This part closes a blind motor's gearbox from behind and steadies its pins and output shaft. (x, z) are from the unit's centreline and round end; y from its front.

The lid's rim, at y 27.4, is a half disc of radius 16 about (0, 20.5), 32 wide to z 30.4, then 34.2 wide to z 72.2. Close its gap at (0.3, 5.1), which is 5 mm wide at y 18.3, where it starts, and widens evenly to 6.1 mm at the rim.

Pins and space both end at y 30: 3 mm at (7.6, 39.8), (-6.8, 40.3), (-4.9, 52.4), gears ending at y 27.5; 2 mm at (5.9, 59.0), gear ending at 23.2. A 6 x 10 x 4 bush starts at y 25.1 on (0, 20.5).

Lid bosses for 2.2 mm screws end at y 25.4 at (13.7, 49.4) and (-13.7, 63.5); beside each, the lid's wall has a notch 7 mm wide from y 25.4 to the rim. The shells clamp 1 mm from y 27.4 at (±15.2, 30.4), the rear one with 6.6 mm bosses.

Loads: bush 170 N, each 3 mm pin 150 N. Yearly: 50,000.

Pin positions decide how the gears mesh, so all pin holes and the bush's seat are formed by one piece of mould steel. Glass-filled PA6 is stiff and carries the pins directly: 150 N on 3 x 1.8 mm between the chamfers is 28 MPa.

Four tight holes would fight each other. The hole at (-4.9, 52.4) is 3.02 mm and fixes the base. At (7.6, 39.8) a slot of the same width points at that hole, so it stops rotation but forgives the distance. The other two holes have 0.12 mm of room.

The plate is 2 mm thick. Bosses rise from it to 0.2 mm behind each pin's gear and so set its end play. The bush is pressed into a boss with a 1.5 mm wall.

Two wells sink the screw heads. Two ears, 1 mm thick, go between the shells, and a curved tab shuts the lid's gap.

The part in build123d (millimetres):

```python
"""Gearbox base."""

from functools import cache
from math import cos, radians, sin, tan
from build123d import *

LENGTH = 160
WIDTH = 41
DRAFT = 1
FINE_DRAFT = 0.6
PLAY, LEAD_IN = 0.2, 0.3
SHUT_DRAFT = 3.5
SEAM_Y = 30  # where the front and rear shells meet
AXIS_Z = WIDTH / 2
DECK_Y = 11.4
DECK_T = 1.6
CLEAR_D = 2.4
BOSS_D = 4.8
WELL_D = 4.6
WAIST_AT = (15.2, 30.4)
EAR_T = 1
GEARBOX_SCREWS, GEARBOX_BOSS_Y, GEARBOX_SEAT_Y = ((13.7, 49.4), (-13.7, 63.5)), 25.4, 27
WELL_WALL = 1
MODULE = 0.6
OUTPUT_TEETH, IDLER_TEETH = 45, 24
COMPOUND_SMALL = 17
COMPOUND_LARGE = 30
PINION_TEETH = 12
UPPER_WAY, LOWER_WAY, COMPOUND_WAY, PINION_WAY = 68.5, 178, 81, 31.5  # from each axis to the next, degrees from +x
LOWER_Y = (23.5, 27.5)
PINION_Y = (13, 23.2)
PIN_D = 3
PINION_PIN_D = 2
PIN_BOSS_D = 5
END_PLAY = 0.2
DOWEL_FIT, DOWEL_SLOT, PIN_ROOM = 0.02, 0.4, 0.12  # in the base: the hole for the compound gear's pin and the slot for the upper idler's pin locate it, the other two holes have room
REAR_D = 6
REAR_BUSH = (REAR_D, 10, 4)
BUSH_YS = (12.9, 25.1)
BUSH_WALL = 1.5
WORM_MODULE = 0.5
WORM_PITCH_D = 5.7
WORM_WHEEL_TEETH = 35
BOX_R, BOX_HALF, BOX_WALL = 16, 17.1, 1.2
LID_Y = DECK_Y + DECK_T
BASE_Y = 27.4
BASE_FLOOR_Y = 28
MOTOR_WALL_T = 2.4
DRIVER_W = 5
MOTOR_PITCH = 17
MOTOR_TURN = 45
MOTOR_Y = 14.8
MOTOR_Z = 72.2


def onward(start, teeth, way):
    """The axis of a gear that meshes with the one at start; teeth is the sum of both."""
    return start[0] + MODULE * teeth / 2 * cos(radians(way)), start[1] + MODULE * teeth / 2 * sin(radians(way))


OUTPUT_AT = (0, AXIS_Z)
UPPER_AT = onward(OUTPUT_AT, OUTPUT_TEETH + IDLER_TEETH, UPPER_WAY)
LOWER_AT = onward(UPPER_AT, 2 * IDLER_TEETH, LOWER_WAY)
COMPOUND_AT = onward(LOWER_AT, IDLER_TEETH + COMPOUND_SMALL, COMPOUND_WAY)
PINION_AT = onward(COMPOUND_AT, COMPOUND_LARGE + PINION_TEETH, PINION_WAY)
WORM_WHEEL_R = WORM_MODULE * WORM_WHEEL_TEETH / 2
WORM_X = PINION_AT[0] - WORM_WHEEL_R - WORM_PITCH_D / 2
MOTOR_HOLES = [(way * MOTOR_PITCH / 2 * cos(radians(MOTOR_TURN)), way * MOTOR_PITCH / 2 * sin(radians(MOTOR_TURN))) for way in (-1, 1)]
BOX_TOP_Z = MOTOR_Z - MOTOR_WALL_T


def level(y):
    """The plane at depth y, seen from the front: a sketch's x and y are x and z, and it extrudes toward the front."""
    return Plane.XZ.offset(-y)


def from_front(y, *spots):
    return [Location(Plane((x, y, z), (1, 0, 0), (0, -1, 0))) for x, z in spots]


def from_back(y, *spots):
    return [Location(Plane((x, y, z), (-1, 0, 0), (0, 1, 0))) for x, z in spots]


def pair(x, z):
    return (-x, z), (x, z)


def lean(height, draft=DRAFT):
    return height * tan(radians(draft))


def span(x0, x1, y0, y1, mode=Mode.ADD):
    """A rectangle between two values of each of the sketch's coordinates."""
    with Locations(((x0 + x1) / 2, (y0 + y1) / 2)):
        Rectangle(abs(x1 - x0), abs(y1 - y0), mode=mode)


def bore(d, depth, lead=LEAD_IN):
    """A hole with a lead-in at each current location."""
    CounterSinkHole(d / 2, d / 2 + lead, depth, 90)


def extrude_drafted(amount, angle=DRAFT, mode=Mode.ADD, corner=0):
    """Extrudes the last sketch along y and drafts its sides, so that it narrows away from the sketch; corner rounds all edges but the sketch's own."""
    solids, first = [], -1 if amount > 0 else 0
    for solid in extrude(amount=amount, mode=Mode.PRIVATE).solids():
        start = solid.faces().sort_by(Axis.Y)[first]
        sides = [face for face in solid.faces() if abs(face.normal_at().Y) < 0.5]
        solid = solid.draft(sides, Plane(start.center(), z_dir=(0, -amount, 0)), angle)
        solids.append(solid.fillet(corner, solid.edges() - solid.faces().sort_by(Axis.Y)[first].edges()) if corner else solid)
    add(solids, mode=mode)


def box_outline(inset, top, waist=True):
    with BuildSketch() as plan:
        with Locations(OUTPUT_AT):
            Circle(BOX_R - inset)
        span(inset - BOX_R, BOX_R - inset, AXIS_Z, WAIST_AT[1])
        span(inset - BOX_HALF, BOX_HALF - inset, WAIST_AT[1], top)
        for side in (-1, 1) if waist else ():
            with Locations((side * (WAIST_AT[0] + 3), WAIST_AT[1])):
                SlotCenterToCenter(6, BOSS_D + 0.3 + 2 * inset, mode=Mode.SUBTRACT)
    return plan.sketch


def driver_gap(grow):
    """A gap in the lid's round end, in line with the inner motor screw; a tab of the base shuts it"""
    x, y = MOTOR_HOLES[1]
    with BuildPart() as gap:
        with BuildSketch(level(BASE_Y)):
            depth = BASE_Y - MOTOR_Y - y + DRIVER_W / 2 + grow
            half = DRIVER_W / 2 + grow + lean(depth, SHUT_DRAFT)
            span(WORM_X + x - half, WORM_X + x + half, -LENGTH, AXIS_Z - BOX_R + 3 * BOX_WALL)
        extrude_drafted(depth, SHUT_DRAFT)
    return gap.part


@cache
def make_gearbox_base():
    gear_pins, pin_y = (UPPER_AT, LOWER_AT, COMPOUND_AT), LOWER_Y[1] + END_PLAY
    with BuildPart() as base:
        with BuildSketch(level(BASE_Y)):
            add(box_outline(0, MOTOR_Z, waist=False))
        extrude(amount=BASE_Y - SEAM_Y)
        with BuildSketch(level(BASE_Y)):
            add(box_outline(BOX_WALL, BOX_TOP_Z))
        extrude(amount=BASE_Y - BASE_FLOOR_Y, mode=Mode.SUBTRACT)
        with BuildSketch(level(BASE_Y)):  # two ears are clamped between the shells
            with Locations(*pair(*WAIST_AT)):
                Circle(BOSS_D / 2 + 0.5)
        extrude(amount=-EAR_T)
        with BuildSketch(level(BASE_Y + EAR_T)):
            with Locations(*pair(*WAIST_AT)):
                Circle(WELL_D / 2 + WELL_WALL + PLAY)
        extrude(amount=BASE_Y + EAR_T - SEAM_Y, mode=Mode.SUBTRACT)
        with BuildPart(mode=Mode.PRIVATE) as tab:
            with BuildSketch(level(BASE_Y)):
                with Locations(OUTPUT_AT):
                    Circle(BOX_R)
                    Circle(BOX_R - BOX_WALL, mode=Mode.SUBTRACT)
            extrude_drafted(BASE_Y - LID_Y, FINE_DRAFT)
            add(driver_gap(-0.1), mode=Mode.INTERSECT)
        add(tab.part)
        for spots, d, y in ((gear_pins, PIN_BOSS_D, pin_y), ([PINION_AT], PIN_BOSS_D, PINION_Y[1] + END_PLAY),
                            ([OUTPUT_AT], REAR_BUSH[1] + 2 * BUSH_WALL, BUSH_YS[1]), (GEARBOX_SCREWS, WELL_D + 2 * WELL_WALL, GEARBOX_BOSS_Y)):
            with BuildSketch(level(BASE_FLOOR_Y)):
                with Locations(*spots):
                    Circle(d / 2)
            extrude_drafted(BASE_FLOOR_Y - y)
        for at, d, y in ((COMPOUND_AT, PIN_D + DOWEL_FIT, pin_y), (LOWER_AT, PIN_D + PIN_ROOM, pin_y), (PINION_AT, PINION_PIN_D + PIN_ROOM, PINION_Y[1] + END_PLAY)):
            with Locations(*from_front(y, at)):
                bore(d, SEAM_Y - y)
        with BuildSketch(level(pin_y)):  # the slot points at the compound gear's pin, so that the upper idler's load bears on its flanks
            with Locations(UPPER_AT):
                SlotCenterToCenter(DOWEL_SLOT, PIN_D + DOWEL_FIT, Vector(1, 0).get_angle(Vector(COMPOUND_AT) - Vector(UPPER_AT)))
        extrude(amount=pin_y - SEAM_Y, mode=Mode.SUBTRACT)
        chamfer(base.edges(Select.LAST).group_by(Axis.Y)[0], LEAD_IN)
        with Locations(*from_front(BUSH_YS[1], OUTPUT_AT)):
            bore(REAR_BUSH[1] - 0.06, REAR_BUSH[2])
        with BuildSketch(level(GEARBOX_SEAT_Y)):
            with Locations(*GEARBOX_SCREWS):
                Circle(WELL_D / 2)
        extrude_drafted(GEARBOX_SEAT_Y - SEAM_Y, -DRAFT, Mode.SUBTRACT)
        with Locations(*from_back(GEARBOX_SEAT_Y, *GEARBOX_SCREWS), *from_back(BASE_Y + EAR_T, *pair(*WAIST_AT))):
            bore(CLEAR_D, 2, 0.1)
    return base.part


result = make_gearbox_base()
```
